This plate ties the lift carriage's guide blocks and ball nut to the turning platform. Positions: x/h in mm, x from the middle, seen from the front, h down from the platform.

Behind: guide blocks ±56/61, ±56/125, each M4 on a 26 square; nut bracket, M5 at ±10/51, ±28/51, 4 mm dowels at ±19/51.

In front, M4: gussets ±56/24, ±56/84; tube holder 12/80, 28/80; chain 73/97, 94/97; earth -6/125, -20/125. Limit flag, M3: -68.25/87, -68.25/99. Clamp, M5: 54/109.5. Grease line, 9.2 across: 0/66.

6 in front of the blocks: platform, M4 at x ±22, ±46, dowels at ±34; 15 mm buffers at x ±96, meeting its edges at h 45 and 151, 1.9 kN a pair.

The turning axis, 58 before the blocks and 97 before the ball screw, carries 265 N and 40 N m tilt; a ring of radius 101 round it comes down to h 25. Clean room; 300 a year.

Nearly everything on the carriage meets at this plate, so its outline follows from what it has to reach and pass. It is milled from 6061-T6, 12 mm thick. The platform's M4 threads go into the top edge and have 4 mm of metal on either side.

Below, the plate is 206 mm wide, so that its edges meet the buffers at x ±96. Above h 45 it narrows to 150 mm. Its rear corners there lie √(75² + 58²) = 95 mm from the turning axis and pass the ring of radius 101; at full width they would reach 118 mm.

About the screw, weight and tilt make 265 × 0.097 + 40 = 66 N m. The guide blocks are 64 mm apart in height, so each of the four takes about 510 N.

Screws for blocks and nut bracket go in from the front. Those for gussets and tube holder go in from behind, with sunk heads, because the guide blocks cover the lower gusset screws. An 11 mm hole lets the grease line through.

CAD program (CadQuery, mm):

```python
"""Carriage plate. Lies flat: x across, y up the lift, z from the guide blocks toward the turning axis. The platform is at y = 194, so h = 194 - y."""

import cadquery as cq

SIDES = (-1, 1)


def both_sides(*points):
    return [(s * x, y) for s in SIDES for x, y in points]


def corners(x, y):
    return both_sides((x, -y), (x, y))


PITCH = {2.5: 0.45, 3: 0.5, 4: 0.7, 5: 0.8, 6: 1}
CLEAR = {2.5: 2.9, 3: 3.4, 4: 4.5, 5: 5.5, 6: 6.6}
COUNTERBORE = {2.5: 5, 3: 6, 4: 8, 5: 10, 6: 11}
SUNK = 0.4  # a cap head lies this far under the face
EDGE = 0.5
PRESS, SLIP = 0.02, 0.02  # on the diameter: a dowel's tight hole; a dowel's sliding hole
LIFT, OVERTRAVEL = 300, 3
BASE_T = 20
LOWER_FLAT = 120
LOWER_T = 2
FRAME_TOP = 472
POST_T = 10
POST_X = LOWER_FLAT - LOWER_T - POST_T / 2
DOWEL_IN = 8
RAIL_X = 56
BLOCK_HOLES = corners(13, 13)
BLOCKS = both_sides((RAIL_X, 69), (RAIL_X, 133))
BLOCK_SCREWS = [(x + a, z + b) for x, z in BLOCKS for a, b in BLOCK_HOLES]
NUT_Z = 133
NUT_FLANGE_T = 10
GREASE_HOLE = 11
BRACKET_H = 20
BRACKET_SCREWS = both_sides((10, NUT_Z + BRACKET_H / 2), (28, NUT_Z + BRACKET_H / 2))
BRACKET_DOWELS = both_sides((19, NUT_Z + BRACKET_H / 2))
BUMPER_L = 20
CHAIN_X = 83.5
CHAIN_Z = 110
CHAIN_LINK = 26
CHAIN_HOLE = 10.5
CHAIN_SCREWS = [(CHAIN_X + s * CHAIN_HOLE, CHAIN_Z - CHAIN_LINK / 2) for s in SIDES]
CARRIAGE_T = 12
CARRIAGE_W = 150
CARRIAGE_SPAN = 206
PLATFORM_Z = 194
CARRIAGE_FOOT, CARRIAGE_SHOULDER = BASE_T + BUMPER_L + OVERTRAVEL, FRAME_TOP - BUMPER_L - OVERTRAVEL - LIFT  # the edges that meet the bumpers
GUSSET_DROPS = (24, 84)
GUSSET_SCREWS = both_sides(*[(RAIL_X, PLATFORM_Z - drop) for drop in GUSSET_DROPS])
PLATFORM_EDGE_SCREWS = (-46, -22, 22, 46)
PLATFORM_DOWELS = (-34, 34)
CARRIAGE_STUDS = [(-6, 69), (-20, 69)]  # earth: from the base, and on to the top plate
SENSOR_H = 14
FLAG_T = 1.5
FLAG_Z = 101
FLAG_HOLES = both_sides((6, 32))
POST_FACE = POST_T / 2 - POST_X
FLAG_X = POST_FACE + (SENSOR_H + FLAG_T) / 2
FLAG_SCREWS = [(FLAG_X + y, FLAG_Z + x) for x, y in FLAG_HOLES]
LOOM_TUBE_Z = 108
HOLDER_T = 12
HOLDER_SCREWS = [(x, LOOM_TUBE_Z + HOLDER_T / 2) for x in (12, 28)]
CARRIAGE_CLIP = (54, 84.5)

# The faces that are drilled, each looking out of the plate. BACK is the carriage's front, toward the turning axis; FRONT lies on the guide blocks
BACK = cq.Workplane("XY", origin=(0, 0, CARRIAGE_T))
FRONT = cq.Workplane(cq.Plane((0, 0, 0), (-1, 0, 0), (0, 0, -1)))  # its x runs the other way
TOP = cq.Workplane("ZX", origin=(0, PLATFORM_Z, CARRIAGE_T / 2))


def drill(part, d, points, face=BACK, depth=None):
    return part.copyWorkplane(face).pushPoints(points).hole(d, depth)


def tap(part, m, depth, points, face):
    """A blind thread, with its core hole three pitches deeper."""
    part = drill(part, m, points, face, depth)
    return drill(part, m - PITCH[m], points, face, depth + 3 * PITCH[m])


def counterbore(part, m, points, face=BACK):
    return part.copyWorkplane(face).pushPoints(points).cboreHole(CLEAR[m], COUNTERBORE[m], m + SUNK)


def bore(part, d, points, face=BACK, depth=None):
    """A reamed or bored hole, with its lead-in."""
    return part.copyWorkplane(face).pushPoints(points).cskHole(d, d + 2 * EDGE, 90, depth)


half = [
    (CARRIAGE_SPAN / 2, CARRIAGE_FOOT),
    (CARRIAGE_SPAN / 2, CARRIAGE_SHOULDER),
    (CARRIAGE_W / 2, CARRIAGE_SHOULDER),
    (CARRIAGE_W / 2, PLATFORM_Z),
]
inner_corners = cq.selectors.BoxSelector(
    (-CARRIAGE_W / 2 - 1, CARRIAGE_SHOULDER - 1, 0),
    (CARRIAGE_W / 2 + 1, CARRIAGE_SHOULDER + 1, CARRIAGE_T),
)
part = (
    cq.Workplane("XY")
    .polyline(half + [(-x, y) for x, y in half[::-1]])
    .close()
    .extrude(CARRIAGE_T)
)
part = part.edges("|Z").edges(inner_corners).fillet(8)
part = part.edges("|Z").edges(">Y").fillet(4)
part = part.edges("|Z").edges("<X or >X").fillet(1)

part = counterbore(part, 4, BLOCK_SCREWS)
part = counterbore(part, 5, BRACKET_SCREWS)
part = counterbore(part, 4, [(-x, y) for x, y in GUSSET_SCREWS + HOLDER_SCREWS], FRONT)
part = drill(part, 3, FLAG_SCREWS)
part = drill(part, 4, CHAIN_SCREWS + CARRIAGE_STUDS)
part = drill(part, 5, [CARRIAGE_CLIP])
part = drill(part, GREASE_HOLE, [(0, NUT_Z - NUT_FLANGE_T / 2)])
part = bore(part, 4 + SLIP, BRACKET_DOWELS)
part = tap(part, 4, 10, [(0, x) for x in PLATFORM_EDGE_SCREWS], TOP)
part = bore(part, 4 - PRESS, [(0, x) for x in PLATFORM_DOWELS], TOP, DOWEL_IN + 1)

result = part
```
